The operator of a rotary table turns this part by hand to swing the worm out of mesh. It is fixed to the end of an eccentric sleeve, and a vernier ring sits on it.

- Datum: a shoulder on the sleeve, 35 mm in diameter and centred 3 mm below the worm shaft's axis.
- From the shoulder a 28.45 mm spigot, concentric with the shaft, stands out 6.5 mm. Its top is trimmed off by the sleeve's own 32.5 mm round.
- Beyond the spigot come a thrust bearing 28 mm across, up to 10.5 mm, and a nut 26 mm across, up to 16.5 mm.
- The vernier ring has a 40.5 mm bore and occupies 7.5 to 17.5 mm. It must run true with the shaft and turn when slackened.
- The part turns the sleeve through 90 degrees and must not slip on it.
- Yearly need: 1,500.

The vernier is read against a dial on the shaft, so this ring has to centre on the shaft's axis and not on the sleeve's. Its 28.5 mm bore fits the concentric spigot, and also passes over the thrust bearing with 0.25 mm all round.

It is turned from free-cutting steel and satin chromed. The first 6.5 mm is 42 mm across, for the hand and as a shoulder. The rest, up to 13 mm, is a 40.45 mm seat on which the vernier ring turns.

The sleeve's shoulder lies 3 mm low, so it offers metal for screws only below the shaft. Two M3 clearance holes are therefore close together at the bottom, at 17 mm radius, and the screws carry the turning effort. A radial M4 hole in the 42 mm part takes a set screw that bears on the sleeve's end.

The part in CadQuery (millimetres):

```python
"""Engagement ring."""

from math import cos, radians, sin
import cadquery as cq

EDGE = 0.5  # usual chamfer
SLIP = 0.05  # rings that are set by hand, off the shaft
CLEAR = {3: 3.4, 5: 5.5, 6: 6.6, 8: 8.4}
RING_AT = 105.5
SPIGOT_D = 28.5
RING_D, RING_SCREW_AT, RING_SCREW_ANGLE = 42, 109, 74
RING_T = 13
RING_SHOULDER = 6.5
VERNIER_BORE = 40.5
RING_BOLT_R = 17
RING_BOLT_ANGLES = (250, 290)


def polar(r, angle):
    return r * cos(radians(angle)), r * sin(radians(angle))


def radial(r, angle, z):
    """A place on a round face, with its z pointing outward."""
    return cq.Plane(origin=(*polar(r, angle), z), xDir=(0, 0, -1), normal=(*polar(1, angle), 0))


ring = (
    cq.Workplane("XY")
    .circle(RING_D / 2)
    .extrude(RING_SHOULDER)
    .faces(">Z")
    .workplane()
    .circle((VERNIER_BORE - SLIP) / 2)
    .extrude(RING_T - RING_SHOULDER)
    .faces(">Z")
    .workplane()
    .hole(SPIGOT_D)
)
ring = ring.faces("<Z").edges().chamfer(EDGE)
ring = ring.faces(">Z").edges(cq.selectors.RadiusNthSelector(-1)).chamfer(EDGE)
ring = (
    ring.faces(">Z")
    .workplane(origin=(0, 0, RING_T))
    .pushPoints([polar(RING_BOLT_R, angle) for angle in RING_BOLT_ANGLES])
    .hole(CLEAR[3])
)
screw = cq.Workplane(radial(0, RING_SCREW_ANGLE, RING_SCREW_AT - RING_AT)).circle(4 / 2).extrude(RING_D)

result = ring.cut(screw)
```
